- Function: squeeze a slit aluminium sleeve onto a 30 mm post, to lock the height of a welding torch by hand.
- Datum: the outer face of a 1.6 mm washer on the sleeve's boss, with depths into the boss.
- Boss: a 9 mm clear hole down to the slit, whose middle is at 13.6 mm. Beyond the slit is an M8 thread, to the boss's far end at 27.6 mm.
- Knob: aluminium, 52 mm across, with an 8 mm blind bore 11 mm deep. Its rim starts 2 mm from the hub's end.
- Obstacle: beside the screw, the sleeve's barrel stands 5.9 mm proud of the datum, under the knob's rim.
- Hand torque: 3 N m, several times a day.
- The knob must never work loose on the screw.
- 300 a year.

The screw has to pull, carry the knob and keep it clear of the barrel. It is turned from C45 in one piece and zinc-plated.

The M8 shank is 27.6 mm long and ends level with the boss. About 12 mm of thread hold in the aluminium beyond the slit. At 3 N m the pull is roughly 3 / (0.2 × 0.008) = 1.9 kN, or 51 MPa in the thread's 36.6 mm².

A collar of 13 × 3 mm presses on the washer, so the soft boss isn't scored.

The knob's hub starts 11 mm above the washer. That puts it 5 mm above the barrel and the rim 7 mm above, so the knob turns freely. The last 10 mm of the shank are knurled to 8.04 mm and pressed into the 8 mm bore, which leaves 1 mm at the bottom. The knurl carries the torque without a set screw that could shake loose.

The model, in build123d:

```python
"""Binder screw. Draws the post sleeve shut; z = 0 is under its collar, and the knob is pressed on its knurled end."""

from build123d import *

WASHER = {4: (4.3, 9, 0.8), 6: (6.4, 12, 1.6), 8: (8.4, 16, 1.6), 10: (10.5, 20, 2)}  # ISO 7089
PRESS = 0.04
FEED_SHAFT_D = 8
BINDER_BOSS_FROM = -14
BINDER_BOSS_TO = 12
BINDER_KNOB_AT = 11
BINDER_COLLAR_D = 13
BINDER_COLLAR_T = 3
KNURL_L = 10
BINDER_L = BINDER_BOSS_TO + WASHER[8][2] - BINDER_BOSS_FROM
KNOB_BORE = FEED_SHAFT_D


def outline(plane, points):
    """A closed polygon as a sketch, whichever way round it is listed."""
    turn = sum(a[0] * b[1] - a[1] * b[0] for a, b in zip(points, points[1:] + points[:1]))
    with BuildSketch(plane) as sketch:
        Polygon(*(points if turn > 0 else points[::-1]), align=None)
    return sketch.sketch


def stepped(start, steps, bore=0):
    """Half section of a turned piece about z: each step is (diameter, the z where it ends)."""
    points, z = [(bore / 2, start)], start
    for d, end in steps:
        points += [(d / 2, z), (d / 2, end)]
        z = end
    return outline(Plane.XZ, points + [(bore / 2, z)])


def rims(builder, d, *heights):
    """The circular edges of diameter d about z at these heights."""
    return [e for e in builder.edges().filter_by(GeomType.CIRCLE)
            if abs(e.radius - d / 2) < 1e-3 and any(abs(e.arc_center.Z - z) < 1e-3 for z in heights)]


shank, end = KNOB_BORE + PRESS, BINDER_KNOB_AT + KNURL_L
with BuildPart() as screw:
    revolve(stepped(-BINDER_L, [(8, 0), (BINDER_COLLAR_D, BINDER_COLLAR_T), (shank, end)]))
    chamfer(rims(screw, 8, -BINDER_L) + rims(screw, shank, end) + rims(screw, BINDER_COLLAR_D, BINDER_COLLAR_T), 1)

result = screw.part
```
